A robot hand presses objects of up to 4 kg against its flat metal palm. This facing keeps them from slipping. Coordinates: x across the hand, y from its mounting face.

- The palm's outline at the finger end: (37, 142), (50, 200), (50, 245), (-50, 259), (-50, 175).
- Screw heads Ø4.7, 1.4 high, stand on the palm at (-45, 252.5), (-31, 252.5), (±7, 245.5), (31, 238.5) and (45, 238.5). They must not touch the object.
- Keep clear of the thumb's drive, x = -45 to -21, y = 199 to 225; of a cable slot, x = ±15, y = 164 to 228; and of screw heads Ø5.5, 2.4 high, at (±38, 184).
- Objects may be oily.
- 40 a year.

Oil rules out natural rubber, so the pad is NBR, cut by laser from 3 mm sheet and bonded on. A 2 mm sheet would clear the finger screws' heads by 0.6 mm, but the rear heads, 2.4 mm high, would stand 0.4 mm above it, and an object that reaches back past y = 187 would bear on steel there. At 3 mm the pad stands 1.6 mm above the finger screws' heads and 0.6 mm above the rear ones, and such an object rests on rubber only.

It covers what the thumb leaves free, an L shape. One leg lies across the whole palm from y = 230 to the finger end, where the fingers press. The other runs back along the side away from the thumb, from x = 17 outward, as far as y = 190. That keeps it 2 mm from the cable slot and 3 mm from the rear screw heads.

Six Ø5.5 holes go round the finger screws with 0.4 mm to spare, so the fingers come off without peeling the pad. R2 corners give the bond no sharp point to lift from.

The part in build123d (millimetres):

```python
"""Palm pad. It leaves out the thumb, the way of its lead and the heads of the knuckles' screws"""

from collections import namedtuple
from build123d import *

Holes = namedtuple("Holes", "face spots d depth blind", defaults=[False])  # the face looks out of the metal


def grid(xs, ys):
    return [(x, y) for x in xs for y in ys]


def both(size):
    return -size, size


def top_at(z):
    return Plane.XY.offset(z)


def under(z):
    """A face that looks down; its y runs against the piece's."""
    return Plane((0, 0, z), x_dir=(1, 0, 0), z_dir=(0, 0, -1))


def flipped(spots):
    return [(x, -y) for x, y in spots]


ADAPTER_D = 34
ADAPTER_L = 127
PALM_Y = 94
PALM_T = 4
PALM_PAD_T = 3  # stands above the rear screw heads, which are 2.4 high
PALM_PAD_CORNER = (17, 230)
PALM_PAD_Y = 190
FINGER_ROOTS = [(-38, 282), (0, 275), (38, 268)]
KNUCKLE_BACK = 32
KNUCKLE_T = 5
SERVO_R = 12
SERVO_SCREW = 2.5
KNUCKLE_HOLES = Holes(under(0), flipped(grid(both(7), [KNUCKLE_T / 2 - KNUCKLE_BACK])), SERVO_SCREW, 7, True)


def pierce(spots, d):
    """Round holes in the sketch at hand."""
    with Locations(*spots):
        Circle(d / 2, mode=Mode.SUBTRACT)


def between(x0, x1, y0, y1, mode=Mode.ADD):
    with Locations(((x0 + x1) / 2, (y0 + y1) / 2)):
        Rectangle(abs(x1 - x0), abs(y1 - y0), mode=mode)


def moved(spots, by):
    return [(x + by[0], y + by[1]) for x, y in spots]


BUTTON_HEAD = {2.5: (4.7, 1.4, 1.5), 3: (5.7, 1.65, 2), 4: (7.6, 2.2, 2.5)}  # ISO 7380: head, height, key


def palm_outline(grow=0):
    (x0, y0), _, (x1, y1) = FINGER_ROOTS
    side, neck = SERVO_R + grow, ADAPTER_D / 2 + 3 + grow
    return [(neck, PALM_Y), (37 + grow, 142), (x1 + side, 200), (x1 + side, y1 - KNUCKLE_BACK + 9), (x0 - side, y0 - KNUCKLE_BACK + 9), (x0 - side, 175), (-37 - grow, 142), (-neck, PALM_Y)]


with BuildPart() as pad:
    with BuildSketch(top_at(-PALM_T)) as outline:
        Polygon(*palm_outline(), align=None)
        between(*both(ADAPTER_L), 0, PALM_PAD_Y, Mode.SUBTRACT)
        between(-ADAPTER_L, PALM_PAD_CORNER[0], 0, PALM_PAD_CORNER[1], Mode.SUBTRACT)
        fillet(outline.vertices(), 2)
        pierce([spot for root in FINGER_ROOTS for spot in moved(flipped(KNUCKLE_HOLES.spots), root)], BUTTON_HEAD[SERVO_SCREW][0] + 0.8)
    extrude(amount=-PALM_PAD_T)

result = pad.part
```
